Floor of a serving robot's base, 600 a year, over wet-mopped floors. Datum: midway between the drive wheels; x sideways (both sides alike), y rearward, mm.

- Castors below at (157,±212), M6 on 51.5 × 61.5; 330 N on each front one.
- M6: suspension (70.8,−123), (70.8,−85); welded frame's legs (70.8,−123), (113,110), (113,223); stops (97,50); tray posts (103,−48), (103,72), (103,196).
- M4: welded shell, 400 × 560, (186,±140), (90,±266); guards (143,±107), (173,±107); wheel housings (115,±87), (183,±96); battery guides (58,−1), (58,219), (20,−71); sensor hatch (62,−262), (62,−190).
- Grommets, 32 mm: (113,152).
- Stiffener on top: 340 × 20 × 20 at y −154.
- Rising through: housing lips 61 × 178.5 at x 151; brakes, 92 across, in to x 116; arms, 46 long, in to x 82.
- Sensors, 86 wide, drop out between y −272 and −190.

Every neighbour meets the floor at one level, so a flat plate does: S235, 4 mm, laser-cut and tapped. At 388 × 548 it stays 6 mm inside the shell's edges.

Four millimetres give an M4 thread 5.7 turns, so 26 light screws need no nuts. The castors and the rear suspension screws carry more; 18 holes of 8.7 take pressed-in M6 nuts. The welded frame and shell won't land exactly, so their holes are opened to 8 and 5.5.

Each wheel opening is stepped: 62 wide and 180 long for the wheel, 96 long beside the brake, 66 long round the arm. That keeps metal for the tray posts and stops close by. Outside the wheel only a 12 mm strip remains.

The sensor opening is 104 wide and runs in from the front edge to y −166, 2 mm short of the stiffener. That bar has to carry the front castors' load across the gap.

The model, in FreeCAD:

```python
"""Chassis plate."""

import math
import FreeCAD as App
import Part
from FreeCAD import Vector

CLEAR = {3: 3.4, 4: 4.5, 5: 5.5, 6: 6.6}  # clearance holes, ISO 273 medium
LOOSE = {3: 4, 4: 5.5, 5: 6.5, 6: 8}  # clearance holes that meet folded or welded pieces
CLINCH_HOLE_M6 = 8.7
BODY_W, BODY_L = 400, 560
BODY_Z = 110
SIDE_X = BODY_W / 2
END_Y = BODY_L / 2
EAR_INSET = 14
SIDE_EAR_Y, END_EAR_X = 140, 90
CHASSIS_W, CHASSIS_L, CHASSIS_T, CHASSIS_R = 388, 548, 4, 25
GUARD_X = 189
GUARD_SCREWS = [(x, y) for x in (-46, -16) for y in (-107, 107)]  # from the guard's outer face
GROMMET_AT = (113, 152)
GROMMET_HOLE = 32
CASTOR_X = 157
CASTOR_Y = 212
CASTOR_PITCH = (51.5, 61.5)
WHEEL_D, WHEEL_W, TRACK = 165, 46, 302
AXLE_Z, WHEEL_X = WHEEL_D / 2, (TRACK - WHEEL_W) / 2
BRAKE_D = 92
BRAKE_OUT = 12
AXLE_START = -46
PIVOT_Y = -148
END_PLAY = 0.2
BUSH_WALL = 1
CARRIER_T = 30
STEM_W = 46
CARRIER_X = WHEEL_X + AXLE_START + CARRIER_T / 2
BLOCK_T = 20
BLOCK_SCREWS = [(0, 25), (0, 63)]  # behind the pivot
BLOCK_X = CARRIER_X - CARRIER_T / 2 - BUSH_WALL - END_PLAY - BLOCK_T / 2
BUFFER_Y = 50
HOUSING_T = 2
HOUSING_PLAY = 0.5
ARCH_Z, ARCH_R, ARCH_W = AXLE_Z + 10, 89, 57  # round the tyre at the top of its travel
BULGE_X = WHEEL_X - BRAKE_OUT - 3
STEP_X = WHEEL_X + AXLE_START - 3
STEP_L = STEM_W + 20
ARCH_L = 2 * math.sqrt(ARCH_R ** 2 - (BODY_Z - ARCH_Z) ** 2)
HOUSING_SCREWS = [(x, s * y) for x, y in ((115, 87), (183, 96)) for s in (-1, 1)]
BATTERY_L = 250
BATTERY_Y = 95
PAN_TONGUE = (84, 24)
RUNNER_Y = (-30, 248)
RUNNER_SCREWS = [(58, -110), (58, 110)]
HOOK_Y, HOOK_SCREWS = BATTERY_Y - BATTERY_L / 2 - PAN_TONGUE[1] - 4, [(-20, -13), (20, -13)]
PILLAR_X = 103
PILLAR_Y = (-48, 72, 196)
NOTCH_W = 104
NOTCH_Y = -166
SENSOR_LAP = 20
SENSOR_SCREWS = [(s * (NOTCH_W + SENSOR_LAP) / 2, y) for s in (1, -1) for y in (-262, -190)]
TUBE = 20
CROSS_Y = (-143, 90, 243)
LEGS = [(s * x, y) for x, y in ((BLOCK_X, CROSS_Y[0] + TUBE), (113, CROSS_Y[1] + TUBE), (113, CROSS_Y[2] - TUBE)) for s in (1, -1)]  # the front pair stands on the pivot blocks


def grid(dx, dy, at=(0, 0)):
    return [(at[0] + i * dx / 2, at[1] + j * dy / 2) for i in (-1, 1) for j in (-1, 1)]


def pair(dx, dy, at=(0, 0)):
    return [(at[0] + i * dx / 2, at[1] + i * dy / 2) for i in (1, -1)]


def both_sides(*spots):
    return [(s * x, y) for s in (1, -1) for x, y in spots]


CASTORS = both_sides((CASTOR_X, -CASTOR_Y), (CASTOR_X, CASTOR_Y))
CASTOR_SCREWS = [p for at in CASTORS for p in grid(*CASTOR_PITCH, at)]
GUARD_HOLES = both_sides(*[(GUARD_X + x, y) for x, y in GUARD_SCREWS])
RUNNER_HOLES = both_sides(*[(x, sum(RUNNER_Y) / 2 + y) for x, y in RUNNER_SCREWS]) + [(x, HOOK_Y + y) for x, y in HOOK_SCREWS]
HOUSING_HOLES = both_sides(*HOUSING_SCREWS)
CHASSIS_THREADS = GUARD_HOLES + RUNNER_HOLES + SENSOR_SCREWS + HOUSING_HOLES  # M4
STOP_POSTS, BLOCK_NUTS = both_sides((CARRIER_X, BUFFER_Y)), both_sides((BLOCK_X, PIVOT_Y + BLOCK_SCREWS[1][1]))
PILLARS, GROMMETS = both_sides(*[(PILLAR_X, y) for y in PILLAR_Y]), both_sides(GROMMET_AT)
FRONT_WRAP_NUTS = pair(0, 2 * SIDE_EAR_Y, (SIDE_X - EAR_INSET, 0)) + pair(2 * END_EAR_X, 0, (0, EAR_INSET - END_Y))
REAR_WRAP_NUTS = [(-x, -y) for x, y in FRONT_WRAP_NUTS]


def rounded(shape, r):
    """The shape with its upright edges rounded."""
    return shape.makeFillet(r, [e for e in shape.Edges if e.BoundBox.ZLength > CHASSIS_T / 2])


def outline(points, r):
    """A polygon with one corner radius, as thick as the plate."""
    corners = [Vector(x, y, 0) for x, y in points]
    face = Part.Face(Part.makePolygon(corners + corners[:1]))
    return rounded(face.extrude(Vector(0, 0, CHASSIS_T)), r)


def rectangle(w, h, r, at=(0, 0)):
    """A centred rectangle with corners of r, as thick as the plate."""
    return rounded(Part.makeBox(w, h, CHASSIS_T, Vector(at[0] - w / 2, at[1] - h / 2, 0)), r)


def circles(d, spots):
    return [Part.makeCylinder(d / 2, CHASSIS_T, Vector(x, y, 0)) for x, y in spots]


wide, long = (size / 2 + HOUSING_T + HOUSING_PLAY for size in (ARCH_W, ARCH_L))
hub = BRAKE_D / 2 + 2
well = [(TRACK / 2 + wide, long), (TRACK / 2 - wide, long), (TRACK / 2 - wide, hub), (BULGE_X, hub), (BULGE_X, STEP_L / 2), (STEP_X, STEP_L / 2)]
well += [(x, -y) for x, y in reversed(well)]

plate = rectangle(CHASSIS_W, CHASSIS_L, CHASSIS_R)
for s in (1, -1):  # wheel and carrier rise through the plate
    plate = plate.cut(outline([(s * x, y) for x, y in well], 3))
plate = plate.cut(rectangle(NOTCH_W, CHASSIS_L + 2 * NOTCH_Y, 16, (0, -CHASSIS_L / 2)))
for d, spots in ((4, CHASSIS_THREADS), (CLINCH_HOLE_M6, CASTOR_SCREWS + BLOCK_NUTS), (CLEAR[6], STOP_POSTS + PILLARS), (LOOSE[6], LEGS),
                 (LOOSE[4], FRONT_WRAP_NUTS + REAR_WRAP_NUTS), (GROMMET_HOLE, GROMMETS)):
    plate = plate.cut(circles(d, spots))

result = plate
Part.show(result)
```
